Crews swap a drone's batteries by hand many times a day, often with wet gloves. Each battery weighs up to 15 kg and has two of these handles on its lid, so a jerk of three times the weight puts 220 N on one. A handle stands on the 3 mm lid at two points 166 mm apart, where M4 screws, 10 mm long, come up from below. The battery lives outdoors among farm chemicals. Two handles on each of four batteries, for 20 drones, make 160 a year.

Round rod is kind to the hand and needs no tool of its own, only a bender. I take 8 mm stainless 304, which needs no paint that gloves would wear off. It is bent to a U with a 12 mm radius on the centreline.

A hand spreads the 220 N over some 100 mm of the 166 mm span, which makes about 6.4 N m. An 8 mm rod then sees 127 MPa, below the yield of about 215 MPa.

The grip's centreline is 33 mm above the lid, leaving 29 mm for gloved fingers, and there are 158 mm between the legs. Both ends are tapped M4, 9 mm deep. The screw enters about 7 mm and so can't bottom, and the rod keeps 2 mm of wall round the thread.

The part in build123d (millimetres):

```python
"""Pack handle."""

from build123d import *

HANDLE_D = 8
HANDLE_Y = 83
HANDLE_H = 33
HANDLE_R = 12
HANDLE_TAP = 9

with BuildPart() as handle:
    with BuildLine(Plane.YZ) as way:
        FilletPolyline((-HANDLE_Y, 0), (-HANDLE_Y, HANDLE_H), (HANDLE_Y, HANDLE_H), (HANDLE_Y, 0), radius=HANDLE_R)
    with BuildSketch():
        with Locations((0, -HANDLE_Y)):
            Circle(HANDLE_D / 2)
    sweep(path=way.line)
    with Locations((0, -HANDLE_Y), (0, HANDLE_Y)):
        Hole(4 / 2, HANDLE_TAP)  # M4

result = handle.part
```
